In a 4000 psi gauge, a lever must turn the small pull of a pressure tube into the full swing of the pointer. Angles are seen from the dial, about the lever's own axis, with zero along the line to the pinion.

- Pinion: 12.6 mm away; 9 teeth, module 0.3 mm, 20 degrees, profile shift +0.3. It must turn 270 degrees.
- Ratio of teeth: 75 to 9. The lever swings anticlockwise from its zero position.
- Link: a hooked 0.6 mm wire, which pulls 2.1 mm over the full range, almost square to the lever's arm. At zero its eye stands at −176 degrees.
- Arbor: a 1.95 mm seat, whose end is riveted over the lever.
- The span must be adjustable by a few per cent at calibration, without extra pieces.
- It moves between plates 7.1 mm apart, with forces under 1 N.
- 50,000 a year.

A pointer sweep of 270 degrees needs 270 × 9/75 = 32.4 degrees here. Nine teeth out of a full wheel of 75 span 38.4 degrees, so the rest of the wheel is left away. The teeth have a shift of −0.3, to match the pinion's +0.3 at the given centres.

The link's 2.1 mm sets the short arm: 2.1/(2 × sin 16.2°) is 3.8 mm. This arm isn't straight but a half loop of 0.7 mm strip. Squeezing or spreading the loop with pliers changes the radius, and so the span, without a screw or slot.

It is stamped from C260 brass, 0.6 mm thick, which bends at the loop without cracking. The eye has a 0.7 mm hole in a 1.9 mm disc, which leaves a web as wide as the sheet is thick. The eye is punched first; then teeth and the 2 mm arbor hole come from one stroke, so that the teeth run true to the axis.

CAD program (FreeCAD, mm):

```python
"""Sector."""

import FreeCAD as App
import Part
from FreeCAD import Vector
from math import acos, cos, degrees, pi, radians, sin, tan


def polar(radius, angle):
    return Vector(radius * cos(radians(angle)), radius * sin(radians(angle)), 0)


MODULE, SHIFT, BACKLASH = 0.3, 0.3, 0.03
SECTOR_TEETH = 75
SECTOR_SPAN = range(-8, 1)
SECTOR_T = 0.6
SECTOR_HUB = 4.2
TAIL_R, TAIL_ANGLE, TAIL_EYE = 3.8, -176, 1.9
LOOP_R, LOOP_L, LOOP_W = 1.1, 3, 0.7  # the tail's loop is squeezed or spread to set the span; the link is bowed to set the zero
ARBOR_D = 2
WIRE_HOLE = 0.7


def teeth(count, shift, which):
    """Involute teeth at 20 degrees, tooth 0 on x: for each, its outline from root to root."""
    pitch, slant = MODULE * count / 2, radians(20)
    base, root, tip = pitch * cos(slant), pitch - MODULE * (1.25 - shift), pitch + MODULE * (1 + shift)
    half = (MODULE * (pi / 2 + 2 * shift * tan(slant)) - BACKLASH) / 2 / pitch + tan(slant) - slant
    rolls = [(r, acos(min(base / r, 1))) for r in (root + (tip - root) * k / 5 for k in range(6))]
    flank = [(r, degrees(half - tan(roll) + roll)) for r, roll in rolls]
    return [[[polar(r, 360 * k / count + side * a) for r, a in flank[::-side]] for side in (-1, 1)] for k in which]


def toothed(flanks, start, end):
    """Closes a row of teeth into an outline, through the points start and end."""
    outline = [Part.makeLine(start, end)]
    last = end
    for tooth in flanks:
        for flank in tooth:
            curve = Part.BSplineCurve()
            curve.interpolate(flank)
            outline += [Part.makeLine(last, flank[0]), curve.toShape()]
            last = flank[-1]
    outline.append(Part.makeLine(last, start))
    return Part.Face(Part.Wire(outline))


thickness = Vector(0, 0, SECTOR_T)
fan = toothed(teeth(SECTOR_TEETH, -SHIFT, SECTOR_SPAN), Vector(0, 1.2, 0), Vector(-0.8, -0.9, 0)).extrude(thickness)

middle = TAIL_R - LOOP_R
outer, inner = LOOP_R + LOOP_W / 2, LOOP_R - LOOP_W / 2
a, b = Vector(middle - outer, 0, 0), Vector(middle - outer, -LOOP_L, 0)
c, d = Vector(middle + outer, -LOOP_L, 0), Vector(middle + outer, 0, 0)
e, f = Vector(middle + inner, 0, 0), Vector(middle + inner, -LOOP_L, 0)
g, h = Vector(middle - inner, -LOOP_L, 0), Vector(middle - inner, 0, 0)
loop = Part.Wire([
    Part.makeLine(a, b),
    Part.Arc(b, Vector(middle, -LOOP_L - outer, 0), c).toShape(),
    Part.makeLine(c, d),
    Part.makeLine(d, e),
    Part.makeLine(e, f),
    Part.Arc(f, Vector(middle, -LOOP_L - inner, 0), g).toShape(),
    Part.makeLine(g, h),
    Part.makeLine(h, a),
])
eye = Vector(TAIL_R, 0, 0)
tail = Part.Face(loop).extrude(thickness)
tail = tail.fuse(Part.makeCylinder(TAIL_EYE / 2, SECTOR_T, eye)).removeSplitter()
tail = tail.cut(Part.makeCylinder(WIRE_HOLE / 2, SECTOR_T, eye))
tail = tail.rotated(Vector(0, 0, 0), Vector(0, 0, 1), TAIL_ANGLE)

sector = fan.fuse(tail).fuse(Part.makeCylinder(SECTOR_HUB / 2, SECTOR_T)).removeSplitter()
sector = sector.cut(Part.makeCylinder(ARBOR_D / 2, SECTOR_T)).removeSplitter()

result = sector
Part.show(result)
```
